Small oiled pressings are lifted by a 30 mm suction cup, and this is its flexible body. Suction is 22 N at -0.6 bar, and 11 N of payload must rest on a firm stop. The cup follows height differences of 8 mm and sheets 10 degrees out of square.

Reference plane: the bare lower face of the flange on the metal insert, whose spanner hexagon reaches 7.5 mm further down. Above this plane the flange is 22 mm across up to 3.5 mm, then narrows to a 16 mm foot at 7 mm. A rib 24 mm across lies between 1.2 and 2.7 mm. The foot has a 4 mm air hole, which must not be choked when the sheet is down on the stop.

The panel leaves 39 mm clear for the lip. No rubber may reach below the reference plane. Yearly number: 5,000.

The air path settles the stop. A 4 mm hole has 12.6 mm², and the studs on the support are only 0.8 mm high. Twelve round studs in the inner ring leave 14.4 mm² between them, so they do not choke the hole. Sixteen more stand outside them.

The support is 18.5 mm across and the throat 20 mm, so the throat comes down round it with 0.75 mm a side. The stroke is 9 mm. Ten degrees across the 30.6 mm sealing circle needs 5.4 mm of it.

The fold's walls are 1 mm, in NBR for the oil. The body is transfer moulded over the insert and bonds to it, and the 27.5 mm collar covers the rib by 1.75 mm.

The tread is one ring of 16 low pips. Only 1.4 mm remains between them and the foot of the sealing edge, so there is no oil groove.

The model, in CadQuery:

```python
"""Cup 30."""

import math
import cadquery as cq

# insert
flange_d = 22
flange_h = 7
foot_d = 16  # flat that backs the support
rib_w = 1  # ring rib that locks into the collar
hex_h = 7.5  # higher than an open-ended spanner is thick
RIB_FROM, RIB_TO = 1.2, 2.7  # above the flange's bare face
FLARE_FROM = 3.5  # where the flange starts to narrow to its foot
FOOT_R = 2
RIB_R = 0.4  # no sharp edge cuts the rubber

# walls and hinges of the bellows
lower = (1, 1)  # wall of the cone on the collar: at the neck, and at the crest
upper = (1, 1)  # wall of the cone under the lip: at the crest, and at the waist
lip = 1.2  # wall at the lip's root, measured along the centre line
waist = 0.9  # from the throat out to the corner that the waist's radius rounds
waist_hinge = 1  # radius outside the waist
crest_hinge = 1.4  # radius inside the crest: the closed fold keeps an open loop there
root_hinge = 1  # radii in the gap between fold and support
root_h = 7.3  # floor of that gap, which the waist sinks into

# half section of the cup; a size in _h stands above the collar's end, one in _drop lies below the lip plane
height = 28  # mounting face to lip plane
stroke = 9  # lip plane to the studs of the support
lip_d = 32
seal_d = 30.6
rim = 1.2  # upright edge of the lip
bead = 0.4  # sealing edge, proud of the dish
throat_d = 20
throat_drop = 2.5
crest_d = 32
crest_drop = 8.5
crest_land = 1
neck_d = 25.5
neck_h = 6.5
collar_d = 27.5
collar_h = 4.5
support_d = 18.5
stud = 0.8  # height of the support's studs, and of the air's way between them
bore_d = 8.5
blend = 0.5  # the edges of collar, crest, throat and rim are rounded in proportion to it
SUPPORT_DRAFT = 4  # degrees
SEAM_W, SEAM_H = 0.4, 0.15  # line that the mould's split ring leaves

# rings of round lugs and studs: count, first angle from the seam, inner and outer radius, width
TREAD_30 = (16, 10, 12, 13.5, 1.5)
STUDS_30 = ((16, 2.5, 7.2, 8.9, 1.7), (12, 10, 4.9, 6.3, 1.4))
high = (0.4, 0.2)  # lug height at the throat end and at the rim end
depth = 0.3  # of the lugs' roots in the lip

top = height - hex_h
bead_r = seal_d / 2 - bead
crest_z = top - crest_drop
pad_z = top - stroke - stud


def dish_z(r):
    """Height of the lip's working face at radius r."""
    slope = (throat_drop - bead) / (bead_r - throat_d / 2)
    return top - bead - slope * (bead_r - r)


waist_r = throat_d / 2 + waist
waist_z = dish_z(waist_r) - lip


def half_section(corners):
    """Closed profile in the xz plane through corners, each (radius from the centre line, height, fillet)."""
    section = cq.Workplane("XZ").moveTo(*corners[0][:2])
    for before, (x, z, radius), after in zip(corners, corners[1:], corners[2:] + corners[:1]):
        if not radius:
            section = section.lineTo(x, z)
            continue
        corner = cq.Vector(x, z)
        back = (cq.Vector(*before[:2]) - corner).normalized()
        ahead = (cq.Vector(*after[:2]) - corner).normalized()
        reach = radius / math.tan(back.getAngle(ahead) / 2)
        start, end = corner + back * reach, corner + ahead * reach
        section = section.lineTo(start.x, start.y).tangentArcPoint((end.x, end.y), relative=False)
    return section.close()


def flange_section():
    """The buried part of an insert: ring rib, flare and foot."""
    edge = flange_d / 2
    rib = edge + rib_w
    return half_section([
        (0, 0, 0),
        (edge, 0, 0),
        (edge, RIB_FROM, RIB_R),
        (rib, RIB_FROM, RIB_R),
        (rib, RIB_TO, RIB_R),
        (edge, RIB_TO, RIB_R),
        (edge, FLARE_FROM, 0),
        (foot_d / 2, flange_h, FOOT_R),
        (0, flange_h, 0),
    ])


def outside(proud=0):
    """Corners of the outside, from the collar's end up to the crest."""
    edge = blend / 2
    return [
        (collar_d / 2 + proud, 0, 0),
        (collar_d / 2 + proud, collar_h, 2 * blend),
        (neck_d / 2 + proud, neck_h, lower[0]),
        (crest_d / 2 + proud, crest_z - crest_land / 2, edge),
        (crest_d / 2 + proud, crest_z + crest_land / 2, edge),
    ]


def inner_face(start, end, walls):
    """Two points on the inside of a cone that runs from start to end outside, and has these walls there."""
    along = (end - start).normalized()
    inward = cq.Vector(-along.y, along.x)
    return start + inward * walls[0], end + inward * walls[1]


def crossing(first, second):
    """Where two lines meet; each is given by two points."""
    (a, b), (c, d) = first, second
    point = a + (b - a) * ((c - a).cross(d - c).z / (b - a).cross(d - c).z)
    return point.x, point.y


def inside():
    """Corners of the inside, from under the throat down to the foot of the support."""
    neck, crest_from, crest_to = (cq.Vector(*corner[:2]) for corner in outside()[2:])
    lower_face = inner_face(neck, crest_from, lower)
    upper_face = inner_face(crest_to, cq.Vector(waist_r, waist_z), upper)
    throat = (cq.Vector(throat_d / 2, 0), cq.Vector(throat_d / 2, top))
    foot = support_d / 2 + (pad_z - root_h) * math.tan(math.radians(SUPPORT_DRAFT))
    floor = (cq.Vector(0, root_h), cq.Vector(foot, root_h))
    return [
        (*crossing(upper_face, throat), upper[1] + waist_hinge),
        (*crossing(upper_face, lower_face), crest_hinge),
        (*crossing(lower_face, floor), root_hinge),
        (foot, root_h, root_hinge),
    ]


def cup_section():
    """The rubber: up the outside from the collar to the rim, and down the inside to the bore."""
    bore, edge = bore_d / 2, blend / 2
    return half_section([
        (bore, 0, 0),
        *outside(),
        (waist_r, waist_z, waist_hinge),
        (lip_d / 2, top - rim, 0),
        (lip_d / 2, top, edge),
        (seal_d / 2, top, 0),  # sealing edge
        (bead_r, top - bead, 0),
        (throat_d / 2, top - throat_drop, edge),
        *inside(),
        (support_d / 2, pad_z, 0),  # support, which ends the stroke
        (bore, pad_z, 0),
    ])


def seam():
    """The fine upright line on collar and fold where the mould's ring is split."""
    proud, sunk = outside(SEAM_H), outside(-SEAM_W)
    corners = [*proud, (waist_r + SEAM_H, waist_z, 0), (waist_r - SEAM_W, waist_z, 0), *reversed(sunk)]
    return half_section(corners).extrude(SEAM_W / 2, both=True)


def layer(inner, outer, below, above):
    """Section of a layer that follows the dish; above: its height at the inner and at the outer radius."""
    return half_section([
        (inner, dish_z(inner) - below, 0),
        (outer, dish_z(outer) - below, 0),
        (outer, dish_z(outer) + above[1], 0),
        (inner, dish_z(inner) + above[0], 0),
    ])


def tread_row():
    """One row of lugs. They fade toward the rim, so that the sealing edge touches first."""
    _, _, inner, outer, width = TREAD_30
    lug = cq.Workplane("XY").center((inner + outer) / 2, 0).circle(width / 2).extrude(top + rim)
    return lug.intersect(layer(inner - blend, outer + blend, depth, high).extrude(inner, both=True))


# collar, fold, lip and support, round the room of the insert's flange
cup = cup_section().revolve(360, (0, 0, 0), (0, 1, 0))
cup = cup.cut(flange_section().revolve(360, (0, 0, 0), (0, 1, 0)))

# mould seam
line = seam()
cup = cup.union(line).union(line.rotate((0, 0, 0), (0, 0, 1), 180))

# studs of the support: the sheet rests on them, and air passes between them to the bore
for count, first, inner, outer, width in STUDS_30:
    cup = cup.union(
        cq.Workplane("XY", origin=(0, 0, pad_z))
        .polarArray((inner + outer) / 2, first, 360, count)
        .circle(width / 2)
        .extrude(stud)
    )

# tread of the lip
row = tread_row()
count, first = TREAD_30[:2]
for i in range(count):
    cup = cup.union(row.rotate((0, 0, 0), (0, 0, 1), first + i * 360 / count))

result = cup
```
